Design the push button that a speaker presses to open or mute a desk microphone, 20,000 a year, for a thumb push of up to 50 N. Take the shell's sloping face around the panel as z = 0 and the switch's axis as centre: with the switch latched, its plunger has a shoulder of 4.4 x 3.4 mm at z = -2.3 and a tip of 3 x 2 mm standing 2.6 mm above that, and it travels 2 mm up and 0.5 mm down from there. The surrounding frame's top is at z = 2.5 and its opening will be cut to the button's outline; beneath, it has a recess of 18 x 5.8 mm with its ceiling at z = 1, two 4.3 mm posts below z = -0.6 at (-6.6, 6.6) and (6.6, -6.6), and a 7 x 3 mm lamp centred at y = 6.8, and the button must not pull out of it.

The button must be easy to find, stay on its plunger and clear the posts. It is injection-moulded in orange ABS, 16 mm long and 6 mm high, so its top stands 1.2 mm above the frame when latched and 3.2 mm when released.

It is 10 mm wide in the middle but 7.5 mm at the ends. The posts reach in to y = 4.45, so straight sides 10 mm apart would hit them; the bowed sides pass, and also clear the lamp by 0.3 mm.

A socket fits the plunger's tip with 0.05 mm of play per side, and four small ribs crush by 0.1 mm per side to grip it. The thumb's push goes through the socket's end onto the shoulder: 50 N on about 8.5 mm² is 6 MPa.

Two ears, 17.4 mm across, catch under the frame. At full release they are still 0.5 mm below its ceiling, so the switch's own stop acts first.

The part in FreeCAD (millimetres):

```python
"""Button. Here z = 0 is its lower end, which rests on the plunger's shoulder: z = -2.3 in the brief, with the switch latched."""

import math

import FreeCAD as App
import Part
from FreeCAD import Vector

BUTTON_W = 16
BUTTON_MID = 10
BUTTON_END = 7.5
BUTTON_H = 6
EARS = (17.4, 5, 0.8)
PLUNGER_TIP = (3, 2)
CRUSH_RIB, CRUSH = 0.6, 0.2  # four ribs grip the plunger
UP = Vector(0, 0, 1)


def centred_box(length, width, height):
    return Part.makeBox(length, width, height, Vector(-length / 2, -width / 2, 0))


def button_outline(grow=0, z=0):
    x, end, mid = BUTTON_W / 2 + grow, BUTTON_END / 2 + grow, BUTTON_MID / 2 + grow
    r = 0.6  # corner radius

    # the long sides are arcs about (0, arc_y)
    arc_r = (x**2 + (mid - end) ** 2) / (2 * (mid - end))
    arc_y = mid - arc_r

    # corner centre, its tangent point on the long arc and its midpoint
    cx = x - r
    cy = arc_y + math.sqrt((arc_r - r) ** 2 - cx**2)
    angle = math.atan2(cy - arc_y, cx)
    tx, ty = cx + r * math.cos(angle), cy + r * math.sin(angle)
    mx, my = cx + r * math.cos(angle / 2), cy + r * math.sin(angle / 2)

    edges = []
    for s in (1, -1):
        side_start = Vector(s * x, -s * cy, z)
        side_end = Vector(s * x, s * cy, z)
        arc_start = Vector(s * tx, s * ty, z)
        arc_end = Vector(-s * tx, s * ty, z)
        next_side = Vector(-s * x, s * cy, z)
        edges += [
            Part.LineSegment(side_start, side_end).toShape(),
            Part.Arc(side_end, Vector(s * mx, s * my, z), arc_start).toShape(),
            Part.Arc(arc_start, Vector(0, s * mid, z), arc_end).toShape(),
            Part.Arc(arc_end, Vector(-s * mx, s * my, z), next_side).toShape(),
        ]
    return Part.Wire(edges)


button = Part.makeLoft([button_outline(), button_outline(-0.1, BUTTON_H)], True, False)
top = max(button.Faces, key=lambda face: face.CenterOfMass.z)
button = button.makeFillet(0.4, top.Edges)
button = button.fuse(centred_box(*EARS))

cavity = Part.makeLoft(
    [button_outline(-1.2), button_outline(-1.3, BUTTON_H - 1.4)], True, False
)
button = button.cut(cavity)

# socket for the plunger
socket_h = BUTTON_H - 1
socket_r = 0.5
flare = socket_h * math.tan(math.radians(1))
x, y = PLUNGER_TIP[0] / 2 + 1, PLUNGER_TIP[1] / 2 + 1
cx, cy = x - socket_r, y - socket_r

along_x = Part.Face(
    Part.makePolygon(
        [
            Vector(-x, -cy, 0),
            Vector(x, -cy, 0),
            Vector(x + flare, -cy, socket_h),
            Vector(-x - flare, -cy, socket_h),
            Vector(-x, -cy, 0),
        ]
    )
).extrude(Vector(0, 2 * cy, 0))
along_y = Part.Face(
    Part.makePolygon(
        [
            Vector(-cx, -y, 0),
            Vector(-cx, y, 0),
            Vector(-cx, y + flare, socket_h),
            Vector(-cx, -y - flare, socket_h),
            Vector(-cx, -y, 0),
        ]
    )
).extrude(Vector(2 * cx, 0, 0))

corners = []
for px, py, angle in ((cx, cy, 0), (-cx, cy, 90), (-cx, -cy, 180), (cx, -cy, 270)):
    corner = Part.makeCone(socket_r, socket_r + flare, socket_h, Vector(0, 0, 0), UP, 90)
    corner.Placement = App.Placement(Vector(px, py, 0), App.Rotation(UP, angle))
    corners.append(corner)

socket = along_x.multiFuse([along_y] + corners).removeSplitter()
button = button.fuse(socket).cut(
    centred_box(PLUNGER_TIP[0] + 0.1, PLUNGER_TIP[1] + 0.1, BUTTON_H - 1.4)
)

rib_x = PLUNGER_TIP[0] / 4
rib_y = (PLUNGER_TIP[1] - CRUSH + CRUSH_RIB) / 2
ribs = [
    Part.makeCylinder(CRUSH_RIB / 2, BUTTON_H - 1.4, Vector(px, py, 0))
    for px in (-rib_x, rib_x)
    for py in (-rib_y, rib_y)
]
result = button.multiFuse(ribs).removeSplitter()
Part.show(result)
```
